This cover encloses the drive of a small electric rotary gripper and carries the whole unit in a dry hall: 0.5 kg, plus up to 140 N of pull from below; 400 a year. With the origin on the swivel axis at its lower face, an end plate enters from below with a 39.9 mm square spigot (corner radius 9.4, 1 high) and four M2.5 screws at (±19.2, −19) and (±19.5, 18), and two 16 mm motors at x = 10.5 and −11.5 reach z = 33.5. The machine bolts to z = 48 (two M4 with 6 mm sleeves at x = ±12.5, y = 2) or to x = −22.5 (the same at y = −10.5 and 14.5, z = 44.25), and a 40.4 × 44 × 3 panel lies flush in the rear face y = 26.5, centred at z = 25, with M2 screws at (x, z) = (0, 44) and (±16.7, 6), and 37 × 29 boards behind it, centred at z = 26. The machine also earths the cover, through the M4 threads and sleeve seats.

The unit hangs from this part, so I mill it from one block of aluminium 6061 and anodise it. The M4 threads and their sleeve seats are plugged for the anodising, which would insulate them, and stay bare for the earth. At 400 a year a casting die wouldn't pay, and threads and seats need machining anyway.

The room inside is 40 mm square and 36 high, which leaves 2.5 mm side walls and a 12 mm roof. The roof takes the M4 threads, which end 8.9 below the top, and their 2.5 mm deep sleeve seats. The room's corner radius of 9.4 leaves metal for the M2.5 threads: at least 0.9 mm between thread and room above its chamfered mouth. Each of those screws carries 140 / 4 = 35 N.

The side holes are drilled right across the roof, so M3 screws can also pass through from +x. The rear has a 3 mm recess for the panel and a 37.6 × 30 window for the boards. Two facets taper the front. Shallow recesses take a badge and a type plate, and three flutes cross the front.

CAD program (build123d, mm):

```python
"""Housing."""

import math
from build123d import *

LEAD = 0.3  # lead-in chamfers
PITCH = {1.6: 0.35, 2: 0.4, 2.5: 0.45, 3: 0.5, 4: 0.7}  # ISO metric coarse
DRILL_POINT = 140
WIDTH, FRONT, REAR, HOUSING_H = 45, -22.5, 26.5, 48
REAR_CHAMFER, EDGE = 1.5, 0.4
FACET_TOP, FACET_SEAM, FACET_ANGLE = 10, 19.4, 18  # half the front's width at both ends; the facets' turn
BADGE_W, BADGE_H, BADGE_DOWN, BADGE_T, BADGE_GAP = 25, 10, 17.3, 0.3, 0.2
FLUTE_DOWN, FLUTE_PITCH, FLUTE_R, FLUTE_DEEP = 30, 3.3, 1, 0.45
MOUNT_Y, MOUNT_PITCH, SIDE_DOWN = 2, 25, 3.75  # two M4 on top and two in the side
MOUNT_THREAD, SIDE_THREAD, SEAT_D, SEAT_DEEP = 8.9, 10.8, 6, 2.5  # seats for centring sleeves
TYPE_W, TYPE_H, TYPE_DOWN = 12, 42, 24.5  # recess for the type plate
ROOM, ROOM_R, ROOM_H = 40, 9.4, 36
CORNER_SCREWS = [(side * x, y) for x, y in ((19.2, -19), (19.5, 18)) for side in (1, -1)]
CORNER_THREAD = 5.5
WINDOW_W, WINDOW_H, WINDOW_R, WINDOW_Y = 37.6, 30, 2, 10.6
PANEL_W, PANEL_H, PANEL_R, PANEL_T, PANEL_DOWN, PANEL_GAP = 40.4, 44, 4, 3, 23, 0.1
PANEL_SCREWS = [(0, 4), (16.7, 42), (-16.7, 42)]  # x, and down from the top
PANEL_THREAD = 3.8
BOARD_DOWN = 22
DOWN = (Align.CENTER, Align.CENTER, Align.MAX)


def tan(angle):
    return math.tan(math.radians(angle))


FACET_NORMAL = Vector(tan(FACET_ANGLE), -1, tan(FACET_ANGLE) * (FACET_SEAM - FACET_TOP) / HOUSING_H).normalized()


def half_section(*points):
    """The half section of a round piece, as (radius, z) corners."""
    with BuildSketch(Plane.XZ) as section:
        Polygon(*points, align=None)
    return section.sketch


def drilled(d, depth):
    """A blind hole down from the origin, with the drill's point."""
    with BuildPart() as hole:
        revolve(half_section((0, 0), (d / 2, 0), (d / 2, -depth), (0, -depth - d / 2 / tan(DRILL_POINT / 2))), Axis.Z)
    return hole.part


def tapped(d, depth):
    """A blind thread down from the origin, in a hole drilled 1.6 pitches deeper."""
    with BuildPart() as hole:
        add(drilled(d - PITCH[d], depth + 1.6 * PITCH[d]))
        Cylinder(d / 2, depth, align=DOWN)
    return hole.part


def lead_in(d, lead=LEAD):
    """The chamfer at the mouth of a bore that goes down from the origin."""
    with BuildPart() as cone:
        Cone(d / 2, d / 2 + lead, lead, align=DOWN)
    return cone.part


def facing(origin, way):
    """A place whose z axis points that way."""
    return Plane(origin, z_dir=way).location


def below(x, y, z):
    return Location((x, y, z), (180, 0, 0))


def body_outline(z):
    """The outline of housing and end plate, before the facets are cut."""
    with BuildSketch(Plane.XY.offset(z)) as outline:
        with Locations((0, (FRONT + REAR) / 2)):
            Rectangle(WIDTH, REAR - FRONT)
        chamfer(outline.vertices().group_by(Axis.Y)[-1], REAR_CHAMFER)
    return outline.sketch


def facet(side):
    """The plane of a front facet; z = 0 is the seam."""
    return Plane((side * FACET_SEAM, FRONT, 0), z_dir=(side * FACET_NORMAL.X, FACET_NORMAL.Y, FACET_NORMAL.Z))


with BuildPart() as housing:
    extrude(body_outline(0), HOUSING_H)
    for side in (1, -1):
        split(bisect_by=facet(side), keep=Keep.BOTTOM)
    chamfer(housing.edges().group_by(Axis.Z)[-1], EDGE)
    with BuildSketch():  # room for gears and motors
        RectangleRounded(ROOM, ROOM, ROOM_R)
    extrude(amount=ROOM_H, mode=Mode.SUBTRACT)
    chamfer(housing.faces().sort_by(Axis.Z)[0].inner_wires()[0].edges(), LEAD)
    with BuildSketch(Plane.XZ.offset(-FRONT)):  # the badge's recess
        with Locations((0, HOUSING_H - BADGE_DOWN)):
            SlotOverall(BADGE_W + 2 * BADGE_GAP, BADGE_H + 2 * BADGE_GAP)
    extrude(amount=-BADGE_T, mode=Mode.SUBTRACT)
    with BuildSketch(Plane.YZ):  # three flutes across the front
        with Locations(*[(FRONT - FLUTE_R + FLUTE_DEEP, HOUSING_H - FLUTE_DOWN - k * FLUTE_PITCH) for k in range(3)]):
            Circle(FLUTE_R)
    extrude(amount=WIDTH / 2, both=True, mode=Mode.SUBTRACT)
    with BuildSketch(Plane.YZ.offset(-WIDTH / 2)):  # the type plate's recess
        with Locations((MOUNT_Y, HOUSING_H - TYPE_DOWN)):
            SlotOverall(TYPE_H, TYPE_W, rotation=90)
    extrude(amount=BADGE_T, mode=Mode.SUBTRACT)
    with BuildSketch(Plane.XZ.offset(-REAR)):  # the panel's recess and the window for the boards
        with Locations((0, HOUSING_H - PANEL_DOWN)):
            RectangleRounded(PANEL_W + 2 * PANEL_GAP, PANEL_H + 2 * PANEL_GAP, PANEL_R + PANEL_GAP)
    extrude(amount=PANEL_T, mode=Mode.SUBTRACT)
    with BuildSketch(Plane.XZ.offset(-REAR)):
        with Locations((0, HOUSING_H - BOARD_DOWN)):
            RectangleRounded(WINDOW_W, WINDOW_H, WINDOW_R)
    extrude(amount=REAR - WINDOW_Y, mode=Mode.SUBTRACT)
    with Locations(*[facing((x, REAR - PANEL_T, HOUSING_H - down), (0, 1, 0)) for x, down in PANEL_SCREWS]):
        add(tapped(2, PANEL_THREAD), mode=Mode.SUBTRACT)
    with Locations(*[(side * MOUNT_PITCH / 2, MOUNT_Y, HOUSING_H) for side in (1, -1)]):  # top mounting
        add(tapped(4, MOUNT_THREAD), mode=Mode.SUBTRACT)
        Cylinder(SEAT_D / 2, SEAT_DEEP, align=DOWN, mode=Mode.SUBTRACT)
    with Locations(*[facing((-WIDTH / 2, MOUNT_Y + side * MOUNT_PITCH / 2, HOUSING_H - SIDE_DOWN), (-1, 0, 0)) for side in (1, -1)]):  # side mounting
        Cylinder((4 - PITCH[4]) / 2, WIDTH, align=DOWN, mode=Mode.SUBTRACT)
        Cylinder(4 / 2, SIDE_THREAD, align=DOWN, mode=Mode.SUBTRACT)
        Cylinder(SEAT_D / 2, SEAT_DEEP, align=DOWN, mode=Mode.SUBTRACT)
    with Locations(*[facing((WIDTH / 2, MOUNT_Y + side * MOUNT_PITCH / 2, HOUSING_H - SIDE_DOWN), (1, 0, 0)) for side in (1, -1)]):
        add(lead_in(4 - PITCH[4]), mode=Mode.SUBTRACT)
    with Locations(*[below(x, y, 0) for x, y in CORNER_SCREWS]):
        add(tapped(2.5, CORNER_THREAD), mode=Mode.SUBTRACT)

result = housing.part
```
